Design a 10 litre spray tank for a drone, with room to spare; 1000 a year. Datum: the centre, at seat level, z up, front at -y.

- It rests on four brackets, with M5 screws from below at (±148.5, ±56.3), 200 N each.
- Batteries, 180 x 204 mm together and centred at y -34, lie on a plate on top: M3 at (±70, 84) and (±70, -108), z 40.
- Underneath, at z -76: pump, M4 at (±33, 60) and (±33, 116); sensors, M4 at (±34, -69) and (±34, -101).
- A filler neck needs a 111 mm hole at (0, -207, 32), leaning 7° forward. An outlet neck needs a 30 mm hole at the lowest point.
- Four sealed M4 rivet nuts, which carry nothing as yet, need 6 mm holes square to the nose's 45° underside, at (±37, -252, -23) and (±37, -235, -40).
- The 20 mm legs pass (±172, ±61) at z 62 and (±196, ±66) at z 0. The floor is at z -212.

On a 10° slope no more than 0.1 L may stay behind. Farm chemicals, sun, hard landings.

The tank is a closed, folded shape with recesses on all sides. Rotational moulding makes it in one hollow piece, from a mould that 1000 a year can pay for. HDPE resists spray chemicals and takes knocks. It must be a UV-stabilised grade, since plain HDPE turns brittle in the sun. The wall is 2.5 mm, with outside corners rounded to 7 mm so that the powder covers them.

A trough in the top, 194 mm wide at its floor, holds the batteries. The flanks are drawn in where the legs pass. I estimate 12.3 L of room, to be checked by filling.

A gutter falls from front and rear to a well at z -104, 28 mm below the underside, with the outlet at its bottom. It runs beside the pump and sensors. I estimate 0.03 L left at 10° if the slope runs straight along x or y. If it falls toward -x and +y at once, liquid stands in that corner of the flat floor until it spills into well or gutter. With the underside rising from x -76, as it does on the +x side, about 0.12 L would stay there, which is over the 0.1 L allowed. So on the -x side it starts to rise at x -55, and the liquid stands 16 mm deep. That leaves 0.045 L on the flat floor (a pyramid, 16 x 133 x 127 / 6), 0.03 L on the slopes beside it and 0.015 L where these meet: about 0.09 L. The front corner, toward -x and -y, keeps about 0.08 L. This costs 0.2 L of room. A rise from x -45 would leave less, but would run into the roundings of well and nose.

Screws go into blind inserts: the wall closes over them, so they can't leak. Filler and outlet holes are cut afterwards, for necks that are welded in. Four 6 mm holes under the nose take sealed rivet nuts.

The part in CadQuery (millimetres):

```python
"""Tank."""

import math
import cadquery as cq

SIDES = (1, -1)
CORNERS = ((1, 1), (-1, 1), (-1, -1), (1, -1))
FAR = 600
LEAD_IN = 0.5
INSERT = {3: 4, 4: 6, 5: 8}  # length; the hole is 1 over the thread
ARM_Z = 460
BODY_BOTTOM = -42
LEG_TOP, LEG_LEAN, LEG_SWING = (116, 50), 21.5, 11
HANGER_T = 5
HANGER_REACH = 50
TANK_Z = 212
TANK_WALL = 2.5
TANK_R = 7
TANK_COVE = 6
TANK_PLAN = ((40, -210), (182, -150), (182, 140), (110, 186))
FLANK = ((237, -166), (163, -98))  # the recess for the legs
TANK_FRONT = ((76, -76), (196, -6), (146, 62), (-146, 62), (-196, -6), (-55, -76))  # x, z; the -x side rises sooner, so that less stays in the floor's corners
TANK_SIDE = ((-214, -58), (-130, -76), (140, -76), (196, -48), (196, 18), (130, 62), (-102, 62), (-214, 6))  # y, z
KEEL_Z = TANK_FRONT[0][1]
BAY_Z, BAY_W, BAY_FLARE = 40, 194, 25
NOTCH_Y, NOTCH_W, NOTCH_Z = 28, 50, 49
NOSE_W, NOSE_BROW, NOSE_BACK, NOSE_KEEL, NOSE_BLEND = 146, -140, -110, -56, 8
NOSE_CHIN = (-275, 0)  # y, z where the underside starts back at 45 degrees
FILLER_Y, FILLER_Z, FILLER_LEAN, FILLER_HOLE = -207, 32, 7, 111
SEAT_X, SEAT_W = 127, 40
SUMP_Y, SUMP_Z, SUMP_HOLE, SUMP_BLEND = -12, -104, 30, 3
SUMP_WELL = (((-53, -60), (-44, SUMP_Z), (20, SUMP_Z), (29, -60)), ((-45, -60), (-36, SUMP_Z), (80, SUMP_Z), (89, -60)))
SUMP_GUTTER = (((-168, -48), (-168, -64), (-40, -102), (14, -102), (154, -66), (154, -48)), ((43, -40), (50, -110), (72, -110), (84, -40)))
NOSE_NUT_X, NOSE_NUT_ROWS, NOSE_NUT_D = 37, (32, 56), 6
BATTERY_PLATE_Y = -12
PLATE_SCREW = (70, 96)
PUMP_Y = 88
PUMP_SCREW = (33, 28)
TRAY_Y = -85
RADAR_SCREW = (34, 16)


def sin(angle):
    return math.sin(math.radians(angle))


def cos(angle):
    return math.cos(math.radians(angle))


def tan(angle):
    return math.tan(math.radians(angle))


def four(x, y):
    return [(i * x, j * y) for i, j in CORNERS]


def mirrored(half):
    return [*half, *((-x, y) for x, y in reversed(half) if x)]


def prism(plane, points, radius=0, inset=0):
    """A long bar through the origin, square to plane; points run anticlockwise."""
    flat = cq.Workplane(plane).workplane(offset=-FAR).polyline(points).close()
    if inset:
        flat = flat.offset2D(-inset, "intersection")
    bar = flat.extrude(2 * FAR)
    if radius:
        bar = bar.edges(cq.selectors.ParallelDirSelector(bar.plane.zDir)).fillet(radius)
    return bar


def creases(part, angle=4):
    """The edges at which two faces meet at more than that angle."""
    shape = part.val()

    def sharp(edge):
        middle = edge.positionAt(0.5)
        normals = [face.normalAt(middle) for face in edge.ancestors(shape, "Face")]
        return math.degrees(normals[0].getAngle(normals[-1])) > angle

    return part.edges().filter(sharp)


def blend(part, other, radius):
    """Joins two bodies and fillets the edges where they meet."""
    old = cq.Compound.makeCompound(part.edges().vals() + other.edges().vals())

    def new(edge):
        return cq.Vertex.makeVertex(*edge.positionAt(0.5).toTuple()).distance(old) > 1e-3

    return part.union(other).edges().filter(new).fillet(radius)


SEAT_RUN = (ARM_Z + BODY_BOTTOM - TANK_Z + HANGER_T) * tan(LEG_LEAN) - HANGER_REACH  # from a leg's top out to its seat
TANK_SEATS = four(LEG_TOP[0] + SEAT_RUN * cos(LEG_SWING), LEG_TOP[1] + SEAT_RUN * sin(LEG_SWING))
PLATE_SCREWS = [(x, BATTERY_PLATE_Y + y) for x, y in four(*PLATE_SCREW)]
PUMP_SCREWS = [(x, PUMP_Y + y) for x, y in four(*PUMP_SCREW)]
TRAY_SCREWS = [(x, TRAY_Y + y) for x, y in four(*RADAR_SCREW)]
NOSE_NUTS = [(side * NOSE_NUT_X, -row) for row in NOSE_NUT_ROWS for side in SIDES]


def trough(plane, width, floor, wall):
    """A hollow across the tank's top, with flaring sides."""
    half, depth = width / 2 + wall * tan(45 - BAY_FLARE / 2), 60
    return prism(plane, mirrored([(half, floor - wall), (half + depth * tan(BAY_FLARE), floor - wall + depth)]), TANK_COVE + wall)


def sump_hull(wall):
    well, gutter = (
        creases(prism("YZ", side, inset=wall).intersect(prism("XZ", front, inset=wall))).fillet(TANK_R - wall)
        for side, front in (SUMP_WELL, SUMP_GUTTER)
    )
    return creases(well.union(gutter)).fillet(SUMP_BLEND + wall)


def tank_hull(wall=0):
    """The tank's outside, or with wall the room in it."""
    chin_y, chin_z = NOSE_CHIN
    brow, tip = ((y, FILLER_Z + (y - FILLER_Y) * tan(FILLER_LEAN)) for y in (NOSE_BROW, chin_y - 29))
    nose_side = [(chin_y - 10, chin_z + 10), (chin_y + chin_z - NOSE_KEEL, NOSE_KEEL), (NOSE_BACK, NOSE_KEEL), (NOSE_BACK, BAY_Z / 2), brow, tip]
    nose_w = NOSE_W - 2 * wall
    nose = (
        cq.Workplane("XY", origin=(0, FILLER_Y / 2, -FAR))
        .slot2D(nose_w - FILLER_Y, nose_w, 90)
        .extrude(2 * FAR)
        .intersect(prism("YZ", nose_side, inset=wall))
    )
    nose = creases(nose).fillet(TANK_R - wall)

    flank = prism("XY", [*((x, -y) for x, y in FLANK), *reversed(FLANK)], TANK_COVE + wall, -wall)
    pockets = (
        cq.Workplane("XY", origin=(0, 0, wall + KEEL_Z))
        .pushPoints(four(SEAT_X + SEAT_W, TANK_SEATS[0][1]))
        .box(2 * (SEAT_W + wall), SEAT_W + 2 * wall, -KEEL_Z, centered=(True, True, False))
        .edges()
        .fillet(TANK_COVE + wall)
    )
    hull = (
        prism("XY", mirrored(TANK_PLAN), inset=wall)
        .intersect(prism("XZ", TANK_FRONT, inset=wall))
        .intersect(prism("YZ", TANK_SIDE, inset=wall))
        .cut(trough("XZ", BAY_W, BAY_Z, wall))
        .cut(flank)
        .cut(flank.rotate((0, 0, 0), (0, 0, 1), 180))
        .cut(trough("YZ", NOTCH_W, NOTCH_Z, wall).translate((0, NOTCH_Y, 0)))
        .cut(pockets)
    )
    hull = creases(hull).fillet(TANK_R - wall)
    hull = blend(hull, nose, NOSE_BLEND + wall)
    hull = blend(hull, sump_hull(wall), SUMP_BLEND + wall)

    # The wall closes over the pins for the inserts, so that these are blind
    pins = [(TANK_SEATS, 0, 1, 5), (PLATE_SCREWS, BAY_Z, -1, 3), (PUMP_SCREWS + TRAY_SCREWS, KEEL_Z, 1, 4)]
    for points, z, way, size in pins:
        d, depth = size + 1 + 2 * wall, INSERT[size] + 3 + wall
        hull = hull.cut(
            cq.Workplane("XY", origin=(0, 0, z))
            .pushPoints(points)
            .circle(d / 2)
            .extrude(way * depth)
            .edges(">Z" if way > 0 else "<Z")
            .chamfer(LEAD_IN + wall * 0.7)
        )
    return hull


filler = (
    cq.Workplane("XY", origin=(0, FILLER_Y, FILLER_Z))
    .transformed(rotate=(FILLER_LEAN, 0, 0))
    .circle(FILLER_HOLE / 2)
    .extrude(-(TANK_WALL + 1))
)
sump_hole = cq.Workplane("XY", origin=(0, SUMP_Y, SUMP_Z)).circle(SUMP_HOLE / 2).extrude(TANK_WALL + 2)
# The nose's underside: z outward, y up the slope
nose_holes = (
    cq.Workplane("XY", origin=(0, *NOSE_CHIN))
    .transformed(rotate=(135, 0, 0))
    .pushPoints(NOSE_NUTS)
    .circle(NOSE_NUT_D / 2)
    .extrude(-(TANK_WALL + 2))
)

tank = tank_hull().cut(filler).cut(tank_hull(TANK_WALL)).cut(sump_hole).cut(nose_holes)

result = tank
```
